Beneath the thin sheet deck that carries a wafer stocker's cables, joists must take the foot of a fitter, 1500 N at any point along them. Each spans 1046.7 mm between two base beams 50 mm high and comes level with their tops; front to back the rear joist of each pair has only 32 mm, between the slots for cable ties and the deck's rear edge. There are three such bays with two joists each, and tread covers are fixed from above with M5 screws on the front joist's centre line, at 400 mm either side of the middle in the centre bay, and in the outer bays at 177 mm from the middle, on the side toward the centre bay. The cleanroom is dry at 20 to 24 °C, and 180 joists are needed a year.

With 32 mm of room, the largest common square tube is 30 mm; a 40 mm one would cover the cable-tie slots. I take 30 × 30 × 2 mm in S235, sawn to fit between the beams and welded there with its top flush, so that the deck lies flat on joists and beams.

It is worked fairly hard. As a beam with free ends, 1500 × 1046.7 / 4 / 1913 mm³ = 205 MPa, against a yield of 235 MPa. The stress is about the same at the inner screw holes with the foot over them. Welded ends and the deck on top lower both, and a load test should confirm it.

All six joists get the same four M5 holes in the upper wall, at ±177 and ±400 mm. The pattern is symmetrical, so any joist fits any bay either way round, and the welder can't mix them up. The 2 mm wall gives M5 2.5 pitches of thread.

CAD program (FreeCAD, mm):

```python
"""Deck bearer."""

import FreeCAD as App
import Part
from FreeCAD import Vector

Z = Vector(0, 0, 1)
LENGTH = 3340
CORNER = 50
BAR = 30
LONG_SPAN = LENGTH - 2 * CORNER
BAR_TUBE = (BAR, BAR, 2)


def both(*places):
    return sorted({side * place for place in places for side in (-1, 1)})


def bays(posts, span, width=BAR):
    edges = [-span / 2, *(post + side * width / 2 for post in posts for side in (-1, 1)), span / 2]
    return list(zip(edges[::2], edges[1::2]))


def size(span):
    return span[1] - span[0]


def middle(span):
    return (span[0] + span[1]) / 2


def about(width, centre=0):
    return centre - width / 2, centre + width / 2


def spaced(count, pitch, centre=0):
    return [centre + (k - (count - 1) / 2) * pitch for k in range(count)]


def grid(xs, ys, zs):
    return [(x, y, z) for x in xs for y in ys for z in zs]


CROSS_BEAMS = spaced(2, (LONG_SPAN + CORNER) / 3)
TREAD_X = (320, 1000)
TREAD_SCREWS = about(size(TREAD_X) - 160, middle(TREAD_X))
FLOOR_BAYS = bays(CROSS_BEAMS, LONG_SPAN, CORNER)


def drill(shape, diameter, places, along, depth):
    return shape.cut([Part.makeCylinder(diameter / 2, depth, Vector(*place), along) for place in places])


def lying(section, length):
    """A tube along x that lies on z = 0 with its outer face at y = 0."""
    height, depth, wall = section
    outer = Part.makeBox(length, depth, height, Vector(-length / 2, 0, 0))
    outer = outer.makeFillet(wall, [e for e in outer.Edges if e.BoundBox.XLength > length / 2])
    inner = Part.makeBox(length + 2, depth - 2 * wall, height - 2 * wall, Vector(-length / 2 - 1, wall, wall))
    return outer.cut(inner)


def tread_screws(side_bay):
    """Along a deck or a bearer, for the middle bay and for the side bays; side_bay: the middle of the piece there."""
    return both(TREAD_SCREWS[0], TREAD_SCREWS[1] - side_bay)


piece = lying(BAR_TUBE, size(FLOOR_BAYS[0]))
piece = drill(piece, 5, grid(tread_screws(middle(FLOOR_BAYS[2])), [BAR / 2], [BAR]), -Z, BAR_TUBE[2])

result = piece
Part.show(result)
```
